Five small drives in a powered hand each turn a stainless screw of 4 mm diameter and 0.7 mm lead, up to 18 turns a second. This nut converts that into the travel of an aluminium slider, 8 mm square, whose end face is tapped M6 x 0.5, 8.5 mm deep, on the screw's axis. In four drives the screw pulls the nut away from that face with 180 N; in the fifth it pushes the nut toward the face with 240 N. In the first four, at the outer end of the slider's travel, the screw's tip stands only 4.25 mm inside that face, and its last 0.5 mm is chamfered. In the fifth the nut's free end also serves as a stop, with about 90 N against a plastic ledge round a 5.4 mm hole. Grease is renewed only at service. Yearly need: 1,500.

A stainless screw would gall in the aluminium slider, so the running thread gets its own nut in phosphor bronze. I turn both threads in one chucking, which keeps the slider in line with the screw.

The nut is 8 mm long, about eleven turns. In the fifth drive the screw fills it all: with some 48 mm² of thread flank, 240 N makes 5 MPa. In the other four, at the outer end of the travel, full thread fills only 4.55 mm of the nut, flange included; there 180 N on some 27 mm² makes 6.6 MPa. Both are low enough for sparse grease.

The two load directions use different features. A push goes through a flange, 7.6 mm across and 0.8 mm thick, onto the slider's end face. A pull goes through 6 mm of the M6 x 0.5 thread, secured with thread locker. The flange stays inside the slider's 8 mm square, and its free face meets the ledge on a ring from 5.4 to 7.6 mm, at about 4 MPa.

Between flange and thread, a 5.3 mm neck lets the threading tool run out and the flange seat fully. There are no spanner flats; the nut is run in on a threaded mandrel.

The model, in OpenSCAD:

```openscad
// Lead nut. It is run into the slider on a mandrel, with thread locker, and so takes pull as well as push.

$fn = 96;

BREAK = 0.3;  // lead-in chamfers
THREAD = 4;
NUT_THREAD = 6;
NUT_H = 8;
NUT_FLANGE = 7.6;
NUT_FLANGE_H = 0.8;
NUT_NECK = 5.3;
NUT_NECK_TOP = 1.9;

// Revolves corners (diameter, z) about the z axis.
module turned(profile) {
    rotate_extrude()
        polygon([for (c = profile) [c[0] / 2, c[1]]]);
}

turned([
    [THREAD, 0],
    [NUT_FLANGE, 0],
    [NUT_FLANGE, NUT_FLANGE_H],
    [NUT_NECK, NUT_FLANGE_H],
    [NUT_NECK, NUT_NECK_TOP],
    [NUT_THREAD, NUT_NECK_TOP],
    [NUT_THREAD, NUT_H - BREAK],
    [NUT_THREAD - 2 * BREAK, NUT_H],
    [THREAD, NUT_H]
]);
```
